Motors leave the factory with a ground shaft end and its key exposed. We want a cover that protects both in transit, stays on when the carton is shaken, and pulls off by hand without a tool.

The shaft is 22 mm across and runs 50 mm from a step, where it grows to 25, to its tip. Take the step as datum. A key 6 mm wide stands up to 13.5 mm above the shaft's axis and ends 47.5 mm from the step. The key is already fitted when the cover goes on. The thread in the shaft's end may stay open. Nothing else is near. It must not scratch or stain the steel. 20,000 a year; the customer throws it away.

Soft TPE grips by stretching and cannot mark ground steel. It is injection moulded in one piece, parted at the mouth.

The sleeve is 50 mm long and covers the shaft from step to tip. The draft that the mould needs also provides the fit. The bore is 22.35 mm at the mouth, so it starts easily, and narrows to 21.3 at the tip, where it is 0.7 mm tight. It grips over roughly the last 33 mm, and the grip eases steadily as it is pulled off.

A channel for the key runs along one side. It is 7.2 mm wide at the mouth and 6.2 at its end, and stops level with the key's end. The wall is 1.4 mm round both shaft and key. The tip is open, so no air is trapped as the sleeve goes on.

CAD program (build123d, mm):

```python
"""Shaft sleeve. The soft transport sleeve, with a channel for the key. Origin: the middle of its mouth."""

import math
from build123d import *

SHAFT_D, SHAFT_OUT = 22, 57  # 22 h6
KEY, KEY_SEAT, KEY_BACK = (6, 6, 40), 3.5, 2.5  # DIN 6885 A, 24.5 over shaft and key
DRAFT_PLASTIC = 0.6
LAND_X = 7
SLEEVE_WALL, SLEEVE_GRIP = 1.4, 0.7


def tan(degrees):
    return math.tan(math.radians(degrees))


def outline(points, plane=Plane.XY):
    """A polygon as a sketch; a third number rounds that corner."""
    with BuildSketch() as shape:
        corners = [p[:2] for p in points]
        clockwise = sum((b[0] - a[0]) * (b[1] + a[1]) for a, b in zip(corners, corners[1:] + corners[:1])) > 0
        Polygon(*(corners[::-1] if clockwise else corners), align=None)
        for radius in sorted({p[2] for p in points if len(p) > 2 and p[2]}):
            spots = [p[:2] for p in points if len(p) > 2 and p[2] == radius]
            fillet([v for v in shape.vertices() if any(math.dist((v.X, v.Y), s) < 1e-5 for s in spots)], radius)
    return plane * shape.sketch


def section(points):
    """Half a round piece's section, as (radius, z) corners."""
    return outline(points, Plane.XZ)


def rectangle(x0, x1, y0, y1, radius=0):
    return [(x0, y0, radius), (x1, y0, radius), (x1, y1, radius), (x0, y1, radius)]


def drafted(d, z0, z1, draft):
    """A cone that is d across at z0 and narrows toward z1."""
    with BuildPart() as cone:
        revolve(section([(0, z0), (d / 2, z0), (d / 2 - abs(z1 - z0) * tan(draft), z1), (0, z1)]), Axis.Z)
    return cone.part


length, channel = SHAFT_OUT - LAND_X, SHAFT_OUT - KEY_BACK - LAND_X
lean = tan(DRAFT_PLASTIC)
bore = SHAFT_D - SLEEVE_GRIP + 2 * length * lean
half, top = KEY[0] / 2 + 0.1 + channel * lean, SHAFT_D / 2 - KEY_SEAT + KEY[1] + channel * lean
with BuildPart() as sleeve:
    add(drafted(bore + 2 * SLEEVE_WALL, 0, length, DRAFT_PLASTIC))
    extrude(outline(rectangle(-half - SLEEVE_WALL, half + SLEEVE_WALL, 0, top + SLEEVE_WALL, 2)), channel + SLEEVE_WALL, taper=DRAFT_PLASTIC)
    add(drafted(bore, 0, length, DRAFT_PLASTIC), mode=Mode.SUBTRACT)
    extrude(outline(rectangle(-half, half, 0, top)), channel, taper=DRAFT_PLASTIC, mode=Mode.SUBTRACT)

result = sleeve.part
```
